- Turned by hand to set a centrifuge's timer and its speed; the same knob serves both.
- Datum: panel surface, on the shaft's axis; mm.
- Shaft: 6 diameter, with a flat 1.5 from its centre between heights 5 and 12.8.
- Around it: a threaded bush up to height 4 and a nut 14 across flats, 2.5 high.
- Scale marks on the panel begin at radius 19.2 and span 280°, with mid-scale on the side away from the user; the knob must point to them. The shaft's flat faces away from the mark that is set.
- Torque: 20 N mm for speed, up to 180 N mm to wind the timer.
- Pushed on and pulled off without tools, and must not work loose.
- Gloved, sometimes wet hands; wiped with 70% ethanol.
- Two in each machine: 8,000 a year.

Eight thousand a year pays for a mould, and ABS is tough enough for a hub that has to flex.

The knob is 29.5 mm across its ribs at the foot, so 180 N mm takes about 12 N at the rim. Forty small ribs give wet gloves a hold. It is hollow, with 2 mm walls and a 2.2 mm top, which avoids sink marks and leaves room for the nut. Its edge runs 1 mm above the panel.

The hub is 8.6 mm in diameter and starts at height 5, just over the bush. Its D-shaped bore has 0.06 mm of play at the mouth and tightens toward the top with its draft. A 1 mm slit through the lowest 5 mm lets a bought spring ring close the hub on the shaft, so it grips without a set screw. Four webs tie hub to rim above the slit, and leave the jaws free.

A pointer at the foot reaches radius 17.3, about 2 mm short of the marks. Around mid-scale it isn't enough: it is only 4 mm high and stands behind the knob, whose ribs hide it unless the user looks down at more than about 75° to the panel. So the top has a line too, above the pointer: a groove 1 mm wide and 0.5 mm deep, from the middle to radius 13, which leaves 1.7 mm of the top under it. It ends just inside the rounded edge, so that its filling can't run out: white two-part paint, which withstands ethanol once it has cured. Below about 72° the knob begins to hide the mid-scale marks as well, and the line must then be read against the marks to either side.

The part in FreeCAD (millimetres):

```python
"""Knob."""

import math
import FreeCAD as App
import Part
from FreeCAD import Vector


def tan(degrees):
    return math.tan(math.radians(degrees))


DRAFT = 1
KNOB_D, KNOB_TOP, SHAFT_D, SHAFT_FLAT, SHAFT_TOP = 29, 15, 6, 1.5, 12.8  # 6 mm shaft with a flat
JAW_D, JAW_Z, JAW_L = 8.6, 5, 5  # the knob's slit hub, which a spring ring closes on the shaft
LINE_L, LINE_W, LINE_DEPTH = 13, 1, 0.5  # groove in the top, above the pointer, filled with white two-part paint
Z = Vector(0, 0, 1)


def rounded_rectangle(length, width, radius, z):
    """A centred rectangular wire with round corners at height z."""
    x, y = length / 2 - radius, width / 2 - radius
    arcs = [
        Part.makeCircle(radius, Vector(cx, cy, z), Z, start, start + 90)
        for cx, cy, start in ((x, y, 0), (-x, y, 90), (-x, -y, 180), (x, -y, 270))
    ]
    edges = []
    for i, arc in enumerate(arcs):
        following = arcs[(i + 1) % 4]
        edges += [arc, Part.makeLine(arc.Vertexes[-1].Point, following.Vertexes[0].Point)]
    return Part.Wire(edges)


def pad(length, width, root, end, corner=0.5, draft=DRAFT):
    """A drafted block that has these sizes at its end and grows toward its root."""
    wires = [
        rounded_rectangle(length + 2 * more, width + 2 * more, corner + more, z)
        for z, more in ((root, abs(end - root) * tan(draft)), (end, 0))
    ]
    return Part.makeLoft(wires, True, True)


def boss(d, root, end, draft=DRAFT):
    """A drafted pin of diameter d at its end."""
    height = abs(end - root)
    return Part.makeCone(d / 2 + height * tan(draft), d / 2, height, Vector(0, 0, root), Vector(0, 0, end - root))


def level(shape, z):
    return [e for e in shape.Edges if e.BoundBox.ZMin > z - 0.01 and e.BoundBox.ZMax < z + 0.01]


def ribbed_cap(d, bottom, top, ribs, ribs_top, hub, webs_end):
    """A hollow knob with a hub, four webs inside and gripping ribs outside."""
    ceiling = top - 2.2
    cap = boss(d - 1, bottom, top)
    cap = cap.makeFillet(0.6, level(cap, top))
    rib = boss(1.2, bottom, ribs_top).translated(Vector(d / 2 - 0.55, 0, 0))
    cap = cap.multiFuse([rib.rotated(Vector(), Z, i * 360 / ribs) for i in range(ribs)])
    cavity = boss(d - 5, bottom, ceiling)
    cavity = cavity.makeFillet(0.8, level(cavity, ceiling))
    cap = cap.cut(cavity).removeSplitter()
    cap = cap.fuse(hub).removeSplitter()
    web = pad(d - 4, 1.1, ceiling, webs_end, 0.3, 0.5)
    for angle in (45, 135):
        cap = cap.fuse(web.rotated(Vector(), Z, angle))
    return cap.removeSplitter()


def flatted(d, flat, bottom, top, draft):
    """A round pin with a flat on +x, drafted to shrink toward its top."""
    inset = (top - bottom) * tan(draft)
    pin = Part.makeCone(d / 2, d / 2 - inset, top - bottom, Vector(0, 0, bottom))
    side = Part.makePolygon([
        Vector(-d, -d, bottom),
        Vector(flat, -d, bottom),
        Vector(flat - inset, -d, top),
        Vector(-d, -d, top),
        Vector(-d, -d, bottom),
    ])
    return pin.common(Part.Face(side).extrude(Vector(0, 2 * d, 0)))


part = ribbed_cap(KNOB_D, 1, KNOB_TOP, 40, KNOB_TOP - 0.8, boss(JAW_D, KNOB_TOP, JAW_Z, 0.5), JAW_Z + JAW_L)
part = part.fuse(pad(4, 1.6, 1, 4, 0.7, 5).translated(Vector(-KNOB_D / 2 - 0.5, 0, 0))).removeSplitter()
part = part.cut(flatted(SHAFT_D + 0.06, SHAFT_FLAT + 0.03, JAW_Z, SHAFT_TOP, 0.5))
part = part.cut(pad(1, JAW_D + 2, JAW_Z, JAW_Z + JAW_L, 0.2))
part = part.cut(pad(LINE_L, LINE_W, KNOB_TOP, KNOB_TOP - LINE_DEPTH, 0.3).translated(Vector(-LINE_L / 2, 0, 0)))

result = part.removeSplitter()
Part.show(result)
```
